Please design the inner half of a gearbox that pupils open; 4,000 a year, the same piece for left and right drives. Origin: output shaft axis at the seam; z toward the wheel, x toward the motor.

- Shaft: 5.4 mm, 200 rpm, passing right through; 20 N radial here. A loose gear on it, 9.4 mm in radius, starts at z = -1.3.
- Steel pin 2 x 18 mm at x = 11.25, standing from z = -8.1; the gear on it has its back at z = -4.6.
- Motor: 20 mm can, 15 over flats, face at x = 25.6, with a 6 x 1.6 mm boss.
- Cover: 22.4 mm high from x = -11.2; 1.7 x 2 mm slots at (-8.3, ±8.3), 1.7 mm holes at (6.9, ±9.2); 2.2 mm tapping screws at (22.4, ±4.7) reach z = -5.8.
- M3 clamp screws at (20, ±8.75), against a plate at z = -9.4.
- Motor strap: 3 x 5 mm window from x = 30.2, lying at z = -8.6.

Shaft bearing, pin seat and motor cradle come out of one ABS moulding with walls of 1 to 1.3 mm, thinning to 0.7 mm beside the clamp screws' holes. It is symmetric about y = 0, so one mould serves both sides.

The shaft runs directly in a boss 7.9 mm long. Its bore tapers with draft from 5.72 to 5.55 mm, which leaves room for grease. The load averages 20 / (5.4 x 7.9) = 0.5 MPa, and 2 MPa if only a quarter of the length bears, so no bush is needed.

The pin's blind bore is 1.985 mm, a light press that holds it upright while the gears are laid in. Its boss ends 0.05 mm behind the gear and so keeps that gear in place.

Pegs of 1.6 mm enter the cover's slots and clock it; pegs of 1.4 mm sit loosely in the round holes and only keep the long walls in line. Screw pilots are 1.8 mm.

The cradle holds the first 10 mm of the can. A ramped lug, 0.8 mm high, catches the strap. Inside, floor and walls meet in a 0.65 mm radius. There is a small eye at the end away from the motor.

The part in CadQuery (millimetres):

```python
"""Gearbox base. The half toward the middle of the car."""

import math
import cadquery as cq

PILOT_D = 1.8
DRAFT = 1
CASE_H, CASE_HALF, CASE_WALL, CASE_CORNER, CASE_FRONT = 22.4, 9.4, 1.3, 4.5, 25.6
CASE_FLOOR = CASE_HALF - CASE_WALL
FLOOR_R = CASE_WALL / 2  # inside, between floor and walls
CRADLE_END, CRADLE_FLAT = 36, 8.6
LUG_X, LUG_L, LUG_W, LUG_H = 30.2, 2.4, 4.6, 0.8
EYE_X, EYE_W, EYE_D = -13.8, 5.2, 2.8
FIX_X, FIX_PITCH, FIX_D = 20, 17.5, 3.1
CASE_SCREW_X = 22.4
CASE_SCREW_Y = 4.7
CORED_X, CORED_Y, CORED_D = 23.3, 9, 1.6
PEG_H, PEG_HOLE_D, PEG_WALL = 2, 1.7, 0.9
FAR_PEG, FAR_PEG_D, PEG_SLOT_L = (-8.3, 8.3), 1.6, 2  # the gear pin locates the cover, and this pair clocks it, in slots that point at the pin
NEAR_PEG, NEAR_PEG_D = (6.9, 9.2), 1.4  # this pair only keeps the long walls in line, with room in round holes
SHAFT_D = 5.4
PIN_D = 2
PIN_TIGHT = 0.015
LEAD_IN = 0.3
JOURNAL_PLAY = 0.15
MODULE = 0.5
THIRD_PINION_T = 14
OUTPUT_T = 31
PIN_X = MODULE * (OUTPUT_T + THIRD_PINION_T) / 2
CROWN_Z = (-4.6, -3.6, 2.85)
SECOND_Z = (-1.3, 0.7, 5.05)
END_PLAY, CROWN_BACK = 0.15, 0.05  # the crown's boss stands close behind it, and keeps it in mesh
CAN_D = 20
CAN_FLATS = 15
CAN_L = 20.5
CAN_BOSS_D = 6
CAN_BOSS_L = 1.6
SLOPE = math.tan(math.radians(DRAFT))
CORE_SLOPE = 0.6 * SLOPE


def pegs(points, z0, z1, d, slope=0.0):
    """Round bosses or core pins, d across at z0, that narrow toward z1 by their draft."""
    h = abs(z1 - z0)
    start, way = cq.Vector(0, 0, z0), cq.Vector(0, 0, z1 - z0)
    if slope:
        pin = cq.Solid.makeCone(d / 2, d / 2 - slope * h, h, start, way)
    else:
        pin = cq.Solid.makeCylinder(d / 2, h, start, way)
    return cq.Workplane("XY").pushPoints(points).eachpoint(lambda loc: pin.moved(loc))


def lead_in(points, z, d):
    """The chamfer at the mouth of bores that run from z downward."""
    return pegs(points, z, z - (LEAD_IN + 0.1), d + 2 * LEAD_IN, 1)


def flatted(d, flats):
    """A circle with two flats, parallel to x."""
    return cq.Sketch().circle(d / 2).rect(d + 1, flats, mode="i")


FAR_PEGS, NEAR_PEGS = ([(x, side * y) for side in (-1, 1)] for x, y in (FAR_PEG, NEAR_PEG))
FIX_HOLES = [(FIX_X, side * FIX_PITCH / 2) for side in (-1, 1)]
CASE_SCREWS = [(CASE_SCREW_X, side * CASE_SCREW_Y) for side in (-1, 1)]


def case_outline(inset):
    """The gear room's outline at the seam, inset from the outside."""
    return (
        cq.Sketch()
        .push([((CASE_FRONT - CASE_H / 2) / 2, 0)])
        .rect(CASE_FRONT + CASE_H / 2 - 2 * inset, CASE_H - 2 * inset)
        .reset()
        .vertices("<X")
        .fillet(CASE_CORNER - inset)
    )


def case_loft(inset, end_inset, z):
    """The outline at the seam, drawn down to z with draft."""
    return (
        cq.Workplane("XY")
        .placeSketch(case_outline(inset), case_outline(end_inset).moved(cq.Location((0, 0, z))))
        .loft(ruled=True)
    )


def gear_room():
    """The hollow below the seam, with draft on its walls and a radius round its floor."""
    room = case_loft(CASE_WALL, CASE_WALL + CASE_HALF * SLOPE, -CASE_FLOOR)
    return room.faces("<Z").edges().fillet(FLOOR_R)


def motor_seat():
    """The room for the motor's can below the seam, with draft on the wall that it bears against."""
    profile = (
        cq.Workplane("XZ")
        .polyline([
            (CASE_FRONT - CAN_FLATS * CORE_SLOPE, CAN_FLATS / 2),
            (CASE_FRONT + CAN_L, CAN_FLATS / 2),
            (CASE_FRONT + CAN_L, -CAN_FLATS),
            (CASE_FRONT + CAN_FLATS * CORE_SLOPE / 2, -CAN_FLATS),
        ])
        .close()
        .extrude(CASE_H, both=True)
    )
    return (
        cq.Workplane("YZ", origin=(CASE_FRONT - 1, 0, 0))
        .placeSketch(flatted(CAN_D + 0.1, CAN_FLATS + 0.1))
        .extrude(CAN_L)
        .intersect(profile)
    )


def gearbox_half():
    """What both halves share, below the seam: gear room, motor cradle, strap lug, eye and fixing holes."""
    lean = CASE_HALF * SLOPE
    floor, top = -CASE_FLOOR, -CASE_HALF
    profile = (
        cq.Workplane("XZ")
        .polyline([(0, 0), (CRADLE_END, 0), (CRADLE_END - lean, top), (0, top)])
        .close()
        .extrude(CASE_H, both=True)
    )
    half = (
        cq.Workplane("YZ", origin=(CASE_FRONT - CASE_WALL, 0, 0))
        .placeSketch(flatted(CASE_H - 0.1, 2 * CRADLE_FLAT))
        .extrude(CRADLE_END - CASE_FRONT + CASE_WALL)
        .intersect(profile)
        .union(case_loft(0, lean, top))
        .cut(gear_room())
        .union(pegs(FAR_PEGS, floor, 0, PEG_SLOT_L + 2 * PEG_WALL + 0.1, CORE_SLOPE))
        .union(pegs(NEAR_PEGS, floor, 0, PEG_HOLE_D + 2 * PEG_WALL + 0.1, CORE_SLOPE))
        .union(pegs([(x, y - math.copysign(0.45, y)) for x, y in FIX_HOLES], floor, 0, 5.2, CORE_SLOPE))
        .union(pegs(CASE_SCREWS, floor, 0, 4.6, CORE_SLOPE))
    )

    # the corners between bosses and walls
    length, width, draft = 4.4, CASE_H / 2 - 1 - CASE_SCREW_Y, CASE_FLOOR * SLOPE
    for side in (-1, 1):
        y = side * (CASE_SCREW_Y + CASE_H / 2 - 1) / 2
        half = half.union(
            cq.Workplane("XZ", origin=(CASE_SCREW_X + 0.2, y, floor / 2))
            .wedge(length, CASE_FLOOR, width, draft, draft, length - draft, width - draft)
        )

    can_boss = cq.Workplane("YZ", origin=(CASE_FRONT, 0, 0)).circle(CAN_BOSS_D / 2 + 0.05).extrude(-CAN_BOSS_L - 0.2)
    # the strap rides up the ramp and drops behind the lug
    lug = (
        cq.Workplane("XZ", origin=(LUG_X, 0, -CRADLE_FLAT))
        .polyline([(0, 0), (LUG_L, 0), (LUG_L / 3, -LUG_H), (0, -LUG_H)])
        .close()
        .extrude(LUG_W / 2, both=True)
    )
    eye = (
        cq.Workplane("XY", origin=(EYE_X + 0.3, 0, 0))
        .rect(EYE_W + 0.6, EYE_W)
        .extrude(-CASE_WALL)
        .edges("|Z")
        .fillet(0.8)
        .cut(pegs([(EYE_X, 0)], 0, -CASE_WALL, EYE_D))
    )
    return (
        half.cut(motor_seat())
        .cut(can_boss)
        .union(lug)
        .union(eye)
        .cut(pegs(FIX_HOLES, 0, top, FIX_D + 0.2, CORE_SLOPE))
        .cut(pegs([(CORED_X, -CORED_Y), (CORED_X, CORED_Y)], 0, top, CORED_D + 0.2, CORE_SLOPE))
    )


shaft_boss, pin_boss = SECOND_Z[0] - END_PLAY, CROWN_Z[0] - CROWN_BACK
mouth = SHAFT_D + JOURNAL_PLAY + 2 * CORE_SLOPE * (CASE_HALF + shaft_boss)
SHAFT, PIN = [(0, 0)], [(PIN_X, 0)]

base = (
    gearbox_half()
    .union(pegs(SHAFT, -CASE_FLOOR, shaft_boss, SHAFT_D + 2.8, SLOPE))
    .union(pegs(PIN, -CASE_FLOOR, pin_boss, PIN_D + 2.4, SLOPE))
    .union(pegs(FAR_PEGS, 0, PEG_H, FAR_PEG_D, 0.05))
    .union(pegs(NEAR_PEGS, 0, PEG_H, NEAR_PEG_D, 0.05))
    .faces(">Z")
    .edges()
    .chamfer(LEAD_IN)
    .cut(pegs(SHAFT, shaft_boss, -CASE_HALF, mouth, CORE_SLOPE))
    .cut(lead_in(SHAFT, shaft_boss, mouth))
    .cut(pegs(PIN, pin_boss, -CASE_FLOOR, PIN_D - PIN_TIGHT))
    .cut(lead_in(PIN, pin_boss, PIN_D - PIN_TIGHT))
    .cut(pegs(CASE_SCREWS, 0, -CASE_FLOOR, PILOT_D, CORE_SLOPE))
    .cut(lead_in(CASE_SCREWS, 0, PILOT_D))
)

result = base
```
